Users of a robot vacuum change its fine filter as one cartridge, and this frame holds a pleated pack of nominally 110 × 37 × 10 mm with a 0.3 mm mesh ahead of it. The pack's card edge is 36.6 mm high, 10.1 mm deep and 109.7 mm wide at its foot, and its sides lean out 1.2°. It drops from above into the dust bin, whose floor is the datum: the walls stand 117.7 mm apart there and lean out 1° each, the front and rear guides leave 12.4 mm between them, and the cover's skirt comes down to 44.3 mm. At the floor the bin's rear wall stands 1.6 mm behind the rear guides; it leans back 6° and meets the side walls in corners of 3.6 mm radius. Air flows from front to back, a clogged filter sees 1,000 Pa, and a self-adhesive foam tape, 8 mm wide and 3 mm thick, has to seal the frame all round against the bin. Plan for 60,000 a year, plus spares.

Clogged, the cartridge is pushed back with about 1,000 Pa × 117 × 44 mm = 5 N. A thin ABS tray bears that, and injection moulding forms it in one piece, drawn along the air stream without slides.

The frame is 12 mm deep, so it has 0.2 mm at each guide. Its sides lean out 1° like the bin's walls and stay 0.2 mm clear of them, but the foam tape rubs on the walls almost all the way, so the cartridge has to be pressed down.

Both upright rear edges of the flange have a 1 mm chamfer, which clears the bin's rounded rear corners by about 0.1 mm. Square edges would run into them over the lowest 5 mm, by up to 0.25 mm, and the frame would not reach the floor.

At the rear a flange 1.6 mm thick reaches the full outline. Ahead of it the tray is 2 mm smaller all round. The 3 mm tape lies in that step and stands 1 mm proud, so the bin's walls squeeze it.

The pocket is 10.4 mm deep and takes mesh and pack from behind, where glue holds them against the pull of the air. In front, five windows of 19.5 × 33 mm, separated by 2 mm bars, shield the mesh, which keeps coarse dirt off the pleats. The air presses it back against the pack, not onto the bars.

The part in CadQuery (millimetres):

```python
"""Filter frame. A tray for the mesh and the HEPA pack, with a grille in front and a flange behind its foam seal. They are changed as one cartridge.

The bin's floor is at z = 24.2; z runs up, and the air flows toward +y."""

from math import radians, tan
import cadquery as cq

THIN = 1.6
DRAFT = 0.6
BIN = (-61, 61, -20.6, 60)
BIN_ZS = (22, 70)
BIN_WALL = 2.2
BIN_DRAFT = 1
FILTER_YS = (40, 52)
FILTER_TOP_Z = 68.3
FILTER_RIM = 2


def filter_outline(y, by=0):
    """The filter's flange from the front, drawn at y: it follows the bin's walls."""
    low, x = BIN_ZS[0] + BIN_WALL, BIN[1] - BIN_WALL - 0.2
    lean = (FILTER_TOP_Z - low) * tan(radians(BIN_DRAFT))
    return (
        cq.Workplane("XZ", origin=(0, y, 0))
        .polyline([
            (-x - by, low - by),
            (x + by, low - by),
            (x + lean + by, FILTER_TOP_Z + by),
            (-x - lean - by, FILTER_TOP_Z + by),
        ])
        .close()
    )


front, back = FILTER_YS

flange = (
    filter_outline(back)
    .extrude(THIN)
    .faces(">Y")
    .edges("<X or >X")
    .chamfer(1)  # clears the bin's rounded rear corners
)
tray = filter_outline(back - THIN, -FILTER_RIM).extrude(back - THIN - front, taper=DRAFT)
cavity = filter_outline(back, -FILTER_RIM - THIN).extrude(back - front - THIN, taper=DRAFT)
grille = (
    cq.Workplane("XZ", origin=(0, front, (BIN_ZS[0] + BIN_WALL + FILTER_TOP_Z) / 2))
    .rarray(21.5, 1, 5, 1)
    .rect(19.5, 33)
    .extrude(-THIN)
    .edges("|Y")
    .fillet(2)
)

result = flange.union(tray).cut(cavity).cut(grille)
```
